A robot's round base cover comes in two thin ABS halves, each pushed on level from front or back. Please design the piece that holds a half at the right height on the chassis plate; there are four per half, at 22.5 and 67.5 degrees from the seams.

Datum: the robot's axis and the floor. The plate is a disc of 294 mm radius, from 70 to 74 mm high, with a powder coat on top of that. The cover's outer skin has a radius of 304.5 mm at 45 mm height, 302 at 78 and 297 at 106; its wall is 3 mm and has no fixing points near these pieces. Six screws elsewhere keep the halves from sliding off again: four join them at the seams, and two tie the back half to a rear hatch that is fixed to the plate. No screw may show at these eight places. A half weighs under 1 kg, and shoes will knock it. It must come off for battery changes. 1,600 a year, indoors.

No screw may show, so the lug is a fork: bonded to the cover, it slides over the plate's rim as the half is pushed home. Its back follows the cover's curved inner face, less 0.15 mm for glue. Nylon powder printing gives that double curve and the slot without a tool.

The slot is 4.5 mm high for the 4 mm plate. The upper jaw rests on the plate, and the spare 0.5 mm below takes up the coating. The jaws reach 12 mm over the plate, and their tips open by 1.5 mm on each side so that they find the rim. At the slot's root, 0.5 mm stays free of the plate's edge.

The lower jaw is 4 mm thick. The upper one rises from 4 mm above the plate at its tip to 16 mm at its root, which stiffens it and lengthens the glued face to 24.5 mm. Six degrees of arc make the lug about 31 mm wide.

CAD program (FreeCAD, mm):

```python
"""Cover lug. A fork that is bonded inside the base cover and slides onto the chassis plate's rim."""

import FreeCAD as App
import Part
from FreeCAD import Vector

SHELL_WALL = 3  # formed ABS covers, drawn from sheet of 4.75 or 5 mm
BOND = 0.15  # glue line
CLEARANCE = 15  # the base's edge above the floor
SLOT_Z0 = 237
BASE_LINE = [(306, CLEARANCE), (304.5, 45), (302, 78), (297, 106), (285, 135), (264, 163), (234, 181), (194, 195), (166, 210), (152, 225), (145, SLOT_Z0)]  # radius, height
CHASSIS_Z, CHASSIS_T, CHASSIS_R = 70, 4, 294
FLOOR = CHASSIS_Z + CHASSIS_T
COVER_LUG = (6, 12, 4, 16)
COVER_LUG_PLAY = 0.5
AXIS = Vector(0, 0, 1)


def inset_line(points, wall, past):
    """Points of a rising outline (radius, height), moved in by wall and run on past both ends."""
    curve = Part.BSplineCurve()
    curve.interpolate([Vector(r, 0, z) for r, z in points])
    edge = curve.toShape()
    length = curve.length()
    params = [curve.parameterAtDistance(length * k / 24, curve.FirstParameter) for k in range(25)]
    spots = [(edge.valueAt(u), edge.tangentAt(u)) for u in params]
    out = [p + Vector(-t.z, 0, t.x) * wall for p, t in spots]
    return [out[0] - spots[0][1] * past, *out, out[-1] + spots[-1][1] * past]


def half_form(points, wall):
    """Half the section of the round body inside an outline."""
    line = inset_line(points, wall, past=12)
    curve = Part.BSplineCurve()
    curve.interpolate(line)
    rest = Part.makePolygon([line[-1], Vector(0, 0, line[-1].z), Vector(0, 0, line[0].z), line[0]])
    return Part.Face(Part.Wire([curve.toShape()] + rest.Edges))


(angle, reach, jaw, high), under, root = COVER_LUG, CHASSIS_Z - COVER_LUG_PLAY, CHASSIS_R + COVER_LUG_PLAY
tip, back = CHASSIS_R - reach, BASE_LINE[0][0]
outline = [(tip, under - jaw), (back, under - jaw), (back, FLOOR + high), (root, FLOOR + high), (tip, FLOOR + jaw), (tip, FLOOR + 1.5), (tip + 4, FLOOR), (root, FLOOR), (root, under), (tip + 4, under), (tip, under - 1.5)]
fork = Part.Face(Part.makePolygon([Vector(r, 0, z) for r, z in outline + outline[:1]]))
profile = fork.common(half_form(BASE_LINE, SHELL_WALL + BOND)).Faces[0]
lug = profile.rotated(Vector(), AXIS, -angle / 2).revolve(Vector(), AXIS, angle)

result = lug
Part.show(result)
```
